Four of these parts close the rim of a rotor hub, a greased gear case in a chocolate spinning machine. Each fills the gap between two arm blocks that stand at 90 degrees; the blocks' flat sides lie 35 mm from their own centre lines, which meet on the rotor's axis. Front and rear the hub has plates 62 mm apart, with a 300 mm outside diameter. Each plate holds the part with one M6 screw, midway between the arms and 132 mm from the axis, that reaches 9.7 mm into it. Joints are made tight with sealing compound. The rotor overhangs and is shaken, and its outside is wiped daily. With two rotors a machine, 160 are needed a year.

The rim needs a thin wall, but the screws need depth and sit 18 mm inside the outer edge. A bent strip would want a separate threaded post; milled from 6061, wall and post are one piece, and aluminium keeps the overhung rotor light.

The wall is 8 mm thick and follows the plates' 300 mm edge. An 18 mm post stands behind its middle, run into the wall with 8.5 mm fillets, which an ordinary cutter leaves by itself. Each end of the post has an M6 thread 12 mm deep, more than the screw reaches, and the holes are blind, so 29 mm of solid metal lies between them. The ends are cut parallel to the arm blocks with 0.1 mm of play: the part drops in without filing, and the compound fills the rest. Its height is the full 62 mm, so both plates seat on it. Anodising protects it from wiping.

CAD program (build123d, mm):

```python
"""Rim segment. Closes the hub between two arm blocks; it lies about the y axis."""

from math import radians, tan
from build123d import *

TAP_DRILL = {4: 3.3, 5: 4.2, 6: 5.0, 8: 6.8, 10: 8.5, 12: 10.2, 16: 14.5}
HUB_D = 300
HUB_GAP = 62
ARM_W = 70
RIM_SCREW_R = 132
HUB_THREAD = (12, 15)           # thread, drill
RIM_T, RIM_BOSS_D, RIM_FILLET, RIM_PLAY = 8, 18, 8.5, 0.1


def profile(points):
    """A half section through the z axis, from (radius, z) points."""
    return Face(Wire.make_polygon([(r, 0, z) for r, z in points]))


def tapped_hole(size, thread, drill):
    """A blind tapped hole down from z = 0, with the drill's point."""
    core = TAP_DRILL[size] / 2
    return Solid.revolve(profile([(0, 0), (size / 2, 0), (size / 2, -thread), (core, -thread), (core, -drill), (0, -drill - core * tan(radians(31)))]), 360, Axis.Z)


with BuildPart() as part:
    with BuildSketch() as sketch:
        Circle(HUB_D / 2)
        Circle(HUB_D / 2 - RIM_T, mode=Mode.SUBTRACT)
        with Locations(Rot(0, 0, 45) * Pos(ARM_W / 2 + RIM_PLAY, ARM_W / 2 + RIM_PLAY)):
            Rectangle(HUB_D, HUB_D, align=Align.MIN, mode=Mode.INTERSECT)
        with Locations((0, RIM_SCREW_R)):
            Circle(RIM_BOSS_D / 2)
            Rectangle(RIM_BOSS_D, HUB_D / 2 - RIM_SCREW_R - RIM_T / 2, align=(Align.CENTER, Align.MIN))
        fillet([v for v in sketch.vertices() if abs(abs(v.X) - RIM_BOSS_D / 2) < 0.01 and v.Y > RIM_SCREW_R + 1], RIM_FILLET)
    extrude(amount=HUB_GAP)
    with Locations((0, RIM_SCREW_R, HUB_GAP), Pos(0, RIM_SCREW_R, 0) * Rot(180, 0, 0)):
        add(tapped_hole(6, *HUB_THREAD), mode=Mode.SUBTRACT)

result = part.part
```
